Four of these hold a drone's two rotor booms under its wing, so 160 a year.

Origin on the boom's axis; y along it, z up.
- Boom: carbon tube, 20 mm outside. A cap closes round it from below, with four M2.5 screws at x ±15, y ±5.
- Wing: flat underside at z 22. Behind it are two M4 threads at y ±13, x 0, with metal spacers, 8 across, that end flush with the underside.
- In some positions a 2 mm dowel with a head 3.95 across and 0.8 thick stands in the tube's top wall at y 0, to stop it turning.
- A cable plug hangs beside the boom, 22 from its axis. A cable enters the tube's side 34 from your centre, through a ring 13 across.

A rotor at full thrust presses the boom up with 334 N at one position and pulls it down with 279 N at another. Outdoor use, −10 to 40 °C.

A true, round seat decides whether a thin tube is gripped or crushed, so the saddle is milled. 7075-T6 gives strong threads for the small cap screws, and anodising protects it outdoors.

The seat is bored to 20.05 mm. The block stops 0.3 mm above the axis, so the cap can close on the tube. It is 40 mm long and 24 wide, with lugs that reach 37 mm across only at the cap screws. That keeps it inside the plug and the cable entry.

The wing screws go in from the boom's side. Their button heads, 2.2 mm high, sit in 8 mm counterbores at z 14, 1.8 mm clear of the tube, which then covers them. Above them are 8 mm of metal. In the downward case each carries 140 N, and each cap screw 70 N.

A 4 mm blind pocket, with its floor 10.85 mm from the axis, takes the dowel's head. The tube shuts it in.

The model, in CadQuery:

```python
"""Boom saddle."""

import cadquery as cq

SIDES = (1, -1)
WING_UNDER = 382
BOOM_Z = 360
SEAT_D = 20.05
SADDLE_L = 40
SADDLE_PITCH = 26
SADDLE_SEAT = 14
DOWEL_HEAD, DOWEL_FLOOR = (4, 0.8), 10.85  # a dowel's head lies in a blind pocket, whose floor is this far from the boom's axis
COLLAR_R = 12
SPLIT = 0.3
LUG_X = 15
LUG_PITCH = 10
LUG_R = 3.5


def collar_plan(length, z):
    """A collar seen from above, with its two lugs."""
    end = length / 2
    tip = LUG_X + LUG_R
    flat = LUG_PITCH / 2
    side = flat + LUG_R
    root = side + 3
    return (
        cq.Workplane("XY", origin=(0, 0, z))
        .moveTo(-COLLAR_R, -end)
        .lineTo(COLLAR_R, -end)
        .lineTo(COLLAR_R, -root)
        .tangentArcPoint((LUG_X, -side), relative=False)
        .tangentArcPoint((tip, -flat), relative=False)
        .lineTo(tip, flat)
        .tangentArcPoint((LUG_X, side), relative=False)
        .tangentArcPoint((COLLAR_R, root), relative=False)
        .lineTo(COLLAR_R, end)
        .lineTo(-COLLAR_R, end)
        .lineTo(-COLLAR_R, root)
        .tangentArcPoint((-LUG_X, side), relative=False)
        .tangentArcPoint((-tip, flat), relative=False)
        .lineTo(-tip, -flat)
        .tangentArcPoint((-LUG_X, -side), relative=False)
        .tangentArcPoint((-COLLAR_R, -root), relative=False)
        .close()
    )


LUG_HOLES = [(a * LUG_X, b * LUG_PITCH / 2) for a in SIDES for b in SIDES]

seat = cq.Workplane("XZ").circle(SEAT_D / 2).extrude(SADDLE_L / 2, both=True)
dowel = cq.Workplane("XY").circle(DOWEL_HEAD[0] / 2).extrude(DOWEL_FLOOR)
screws = cq.Workplane("XY", origin=(0, 0, SADDLE_SEAT)).pushPoints([(0, s * SADDLE_PITCH / 2) for s in SIDES])
lug_holes = cq.Workplane("XY", origin=(0, 0, SPLIT)).pushPoints(LUG_HOLES).circle(1.25).extrude(8)

saddle = (
    collar_plan(SADDLE_L, SPLIT)
    .extrude(WING_UNDER - BOOM_Z - SPLIT)
    .cut(seat)
    .cut(dowel)
    .cut(screws.circle(4).extrude(-20))
    .cut(screws.circle(2.25).extrude(20))
    .cut(lug_holes)
)

result = saddle
```
